When our robot docks, it pushes its charging socket against the dock with 600 N. The socket sits in a plastic panel that can't take this. Give it a support that leads the push into the chassis.

Use as datum the panel's upright back face and the top of the two chassis pads. The socket's axis is level, 80 mm above the pads. Its M22 barrel comes through the panel with 17 mm of thread behind it, and its nut, 4 mm thick, must clamp panel and support together.

Two M8 threads in the chassis lie straight below the axis, one 24 mm inside the back face and one 13 mm outside it, under the panel's recess. Each has a round pad of its own, 17 mm across, with a gap between the two. The push acts inward along the axis. Dry halls, several dockings a day, 1,200 robots a year.

The push bends an upright about its foot, so I make the two from one block of 6061-T6. A bent sheet would put its weakest place, the bend, where the moment is greatest.

The upright is 10 mm thick and 30 wide. With the 4 mm nut it uses 14 of the barrel's 17 mm of thread. Just above the corner radius 600 N acts on 61.5 mm, which gives 74 MPa (37 N m on 500 mm³), about a quarter of the alloy's yield.

The foot is 12 mm high and 53 long and reaches past both screws. The outer screw holds the foot down, 45 mm from its inner end, with about 1.1 kN (600 × 80 / 45), little for an M8.

The corners between foot and upright have a radius of 6.5 mm, the most that the outer screw's head leaves room for. The socket's bore is 22.5 mm with a lead-in.

CAD program (FreeCAD, mm):

```python
"""Socket bracket. The charge socket's nut clamps it to the fascia"""

import math

import FreeCAD as App
import Part
from FreeCAD import Vector

CLEAR = {3: 3.4, 4: 4.5, 5: 5.5, 6: 6.6, 8: 9, 10: 11}
FASCIA_WALL = 3
SOCKET_Z, SOCKET_X = 138, 448
SOCKET_STAY, SOCKET_FOOT, SOCKET_SCREWS = (10, 30, 17), (413, 466, 12), [(421, 0), (458, 0)]  # thick, wide, over the socket; from, to, high: it takes the dock's push
PAD_Z = 58
LEAD_IN = 0.5


def bore(point, down, d, depth, lead_in=0.0):
    """A flat-bottomed hole down from the point."""
    hole = Part.makeCylinder(d / 2, depth, point, down)
    if lead_in:
        hole = hole.fuse(Part.makeCone(d / 2 + lead_in, d / 2, lead_in, point, down))
    return hole


PANEL_NOTCH = {22.5: 3.2, 16.2: 1.7}  # the panel's hole diameters, each with its notch's width; the bracket's bore takes the larger diameter and has no notch
SOCKET_BACK = SOCKET_X - FASCIA_WALL
SOCKET_BORE = Vector(0, 0, SOCKET_STAY[1] / 2)
SOCKET_FOOT_HOLES = [Vector(x - SOCKET_BACK, PAD_Z + SOCKET_FOOT[2] - SOCKET_Z, SOCKET_STAY[1] / 2) for x, _ in SOCKET_SCREWS]


def socket_bracket_outline():
    """Seen from the side: an upright on a foot. The origin is where the socket enters it."""
    (thick, _, over), toe, heel, sole = SOCKET_STAY, SOCKET_FOOT[0] - SOCKET_BACK, SOCKET_FOOT[1] - SOCKET_BACK, PAD_Z - SOCKET_Z
    foot = sole + SOCKET_FOOT[2]
    r = 6.5
    mid = r * (1 - math.sqrt(0.5))
    base = Part.makePolygon([
        Vector(-thick - r, foot), Vector(toe, foot), Vector(toe, sole),
        Vector(heel, sole), Vector(heel, foot), Vector(r, foot),
    ])
    front = Part.Arc(Vector(r, foot), Vector(mid, foot + mid), Vector(0, foot + r)).toShape()
    upright = Part.makePolygon([
        Vector(0, foot + r), Vector(0, over), Vector(-thick, over), Vector(-thick, foot + r),
    ])
    back = Part.Arc(Vector(-thick, foot + r), Vector(-thick - mid, foot + mid), Vector(-thick - r, foot)).toShape()
    return Part.Face(Part.Wire(base.Edges + [front] + upright.Edges + [back]))


stay = socket_bracket_outline().extrude(Vector(0, 0, SOCKET_STAY[1]))
stay = stay.cut(bore(SOCKET_BORE, Vector(-1, 0, 0), max(PANEL_NOTCH), SOCKET_STAY[0], LEAD_IN))
for point in SOCKET_FOOT_HOLES:
    stay = stay.cut(bore(point, Vector(0, -1, 0), CLEAR[8], SOCKET_FOOT[2]))

result = stay.removeSplitter()
Part.show(result)
```
